Outer frame of a toy rover's twin gearbox, 50,000 a year. Datum: drive axle line and vehicle middle; x forward, y to either side, z up, in mm.

- Drive axle bushes: 8 outside, flanges seated against y = 30.5 from inside. Each takes 107 N radially.
- Gear shafts, both sides: 2.6 journals from y = 30.35 to 32, at x 15.05, z 0 and x 22.60, z 10.02.
- Upright worm wheel at x 30.1, y 0: 2.5 pivot below a shoulder at z -13.9.
- Inner bearing plates stand on z -14.0, with tabs 4 x 0.8 pointing down at x 0 and 23, y 12 to 12.8; they are folded toward the middle under the floor.
- Motor plate: rear face at x 34.7, with slots 4.1 x 1.3 centred on y 31.1, z -10 and -1.
- Hull posts: tops at z -14.8, x 10 and 28, y 22, with 3.2 holes open from below for 2.9 x 6.5 tapping screws.
- Room: y 33.5 each side behind the motor plate and 37 ahead of it as far as x 39, z 18 above.

The gears need their shaft centres held, and every outer bearing on a side lies in one plane. One blank of 0.8 mm galvanised steel, folded into a tray with two upright cheeks, does that: each cheek's holes are pierced together. The bush load of 107 N on 8 x 0.8 mm is 17 MPa, so thicker sheet gains nothing. The bush seats are reamed in a jig after folding.

The small journals run directly in 2.7 mm holes, and so does the worm wheel's pivot in the floor.

Sheet of 0.8 mm gives a tapping screw less than one turn of thread. The four 2.3 mm screw holes are therefore plunged into collars, which doubles the grip to 1.6 mm.

Slots in the floor take the inner plates' tabs. Two 4 mm tabs on each cheek pass through the motor plate and fold over, so the gearbox closes without further screws.

The model, in CadQuery:

```python
"""Gear frame, in the vehicle's own axes: the drive axle line, from which the brief measures, lies at x = -107, z = 29."""

import math
import cadquery as cq

SIDES = (1, -1)  # left, right
BIG_PILOT = 2.3
DRIVE_AXLE_D = 4
DRIVE_X = -107
END_Z = 29
TAB_FOLD = 2


def polar(radius, degrees):
    return radius * math.cos(math.radians(degrees)), radius * math.sin(math.radians(degrees))


MODULE = 0.5
PINION_TEETH = 10
SECOND_TEETH = 40
OUTPUT_TEETH = 50
MESH_GAP = 0.05
WORM_MODULE = 1
WORM_D = 10
WORM_TEETH = 20
SHAFT_PLAY = 0.1
SHAFT_HEAD = 2.6
SECOND_X = DRIVE_X + MODULE * (PINION_TEETH + OUTPUT_TEETH) / 2 + MESH_GAP
CROWN_RISE = 53  # degrees, from the second shaft
CROWN_X, CROWN_Z = (a + b for a, b in zip((SECOND_X, END_Z), polar(MODULE * (PINION_TEETH + SECOND_TEETH) / 2 + MESH_GAP, CROWN_RISE)))
RADAR_X = SECOND_X + (WORM_D + WORM_MODULE * WORM_TEETH) / 2 + MESH_GAP
FRAME_T, FRAME_R, FRAME_Z, FRAME_TOP, FRAME_COLLAR = 0.8, 0.8, 14.2, 45, 0.8
FRAME_REAR, FRAME_SHOULDER, FRAME_KNEE = -114, -90, 34
FRAME_SCREWS = [(x, side * 22) for x in (-97, -79) for side in SIDES]
CHEEK_Y = 30.5
BRIDGE_Y = 12
BRIDGE_TABS = (-107, -84)
FRAME_TAB, FRAME_TAB_R, FRAME_SLOT, CHEEK_TABS = 4, 0.4, (4.1, 1.3), (19, 28)  # a slot locates its tab on the side away from the fold
MOTOR_X = -71.5
PLATE_X = MOTOR_X - FRAME_T
OUTER_BUSH = (DRIVE_AXLE_D, 8, 12, 2)

length = PLATE_X - FRAME_REAR
cheek_top = FRAME_TOP - FRAME_T - FRAME_R

# the channel: floor, bends and side plates
inside = (
    cq.Workplane("XY", origin=(FRAME_REAR, 0, FRAME_Z + FRAME_T))
    .box(length, 2 * CHEEK_Y, cheek_top - FRAME_Z - FRAME_T, centered=(False, True, False))
    .edges("|X and <Z")
    .fillet(FRAME_R)
)
frame = (
    cq.Workplane("XY", origin=(FRAME_REAR, 0, FRAME_Z))
    .box(length, 2 * (CHEEK_Y + FRAME_T), cheek_top - FRAME_Z, centered=(False, True, False))
    .edges("|X and <Z")
    .fillet(FRAME_R + FRAME_T)
    .cut(inside)
)

# sloping rear shoulders and shaft holes of the side plates
cheek_cuts = (
    cq.Workplane("XZ")
    .polyline([(FRAME_REAR, FRAME_KNEE + 1.5), (FRAME_SHOULDER, cheek_top), (FRAME_REAR, cheek_top)])
    .close()
    .extrude(CHEEK_Y + 2 * FRAME_T, both=True)
)
bush_holes = cq.Workplane("XZ").center(DRIVE_X, END_Z).circle(OUTER_BUSH[1] / 2).extrude(CHEEK_Y + 2 * FRAME_T, both=True)
shaft_holes = (
    cq.Workplane("XZ")
    .pushPoints([(SECOND_X, END_Z), (CROWN_X, CROWN_Z)])
    .circle((SHAFT_HEAD + SHAFT_PLAY) / 2)
    .extrude(CHEEK_Y + 2 * FRAME_T, both=True)
)
frame = frame.cut(cheek_cuts).cut(bush_holes).cut(shaft_holes)

# plunged collars for the screws
collars = (
    cq.Workplane("XY", origin=(0, 0, FRAME_Z))
    .pushPoints(FRAME_SCREWS)
    .circle((BIG_PILOT + FRAME_T) / 2)
    .extrude(FRAME_T + FRAME_COLLAR)
)
frame = frame.union(collars)

# holes and slots in the floor
floor = cq.Workplane("XY", origin=(0, 0, FRAME_Z))
screw_holes = floor.pushPoints(FRAME_SCREWS).circle(BIG_PILOT / 2).extrude(FRAME_T + FRAME_COLLAR)
bridge_slots = (
    floor.pushPoints([(x, side * (BRIDGE_Y + (FRAME_T - FRAME_TAB_R) / 2)) for x in BRIDGE_TABS for side in SIDES])
    .rect(*FRAME_SLOT)
    .extrude(FRAME_T)
)
radar_hole = floor.center(RADAR_X, 0).circle((SHAFT_HEAD + SHAFT_PLAY) / 2).extrude(FRAME_T)
frame = frame.cut(screw_holes).cut(bridge_slots).cut(radar_hole)

# tabs that pass the motor plate and are folded flat behind it
bend_x = PLATE_X + FRAME_T - FRAME_TAB_R
bend_y = CHEEK_Y + FRAME_T + FRAME_TAB_R
for z in CHEEK_TABS:
    tab = (
        cq.Workplane("XY", origin=(0, 0, z))
        .moveTo(PLATE_X, CHEEK_Y)
        .lineTo(bend_x, CHEEK_Y)
        .tangentArcPoint((MOTOR_X + FRAME_T, bend_y), relative=False)
        .lineTo(MOTOR_X + FRAME_T, bend_y + TAB_FOLD)
        .lineTo(MOTOR_X, bend_y + TAB_FOLD)
        .lineTo(MOTOR_X, bend_y)
        .tangentArcPoint((bend_x, CHEEK_Y + FRAME_T), relative=False)
        .lineTo(PLATE_X, CHEEK_Y + FRAME_T)
        .close()
        .extrude(FRAME_TAB / 2, both=True)
    )
    frame = frame.union(tab).union(tab.mirror("XZ"))

result = frame
```
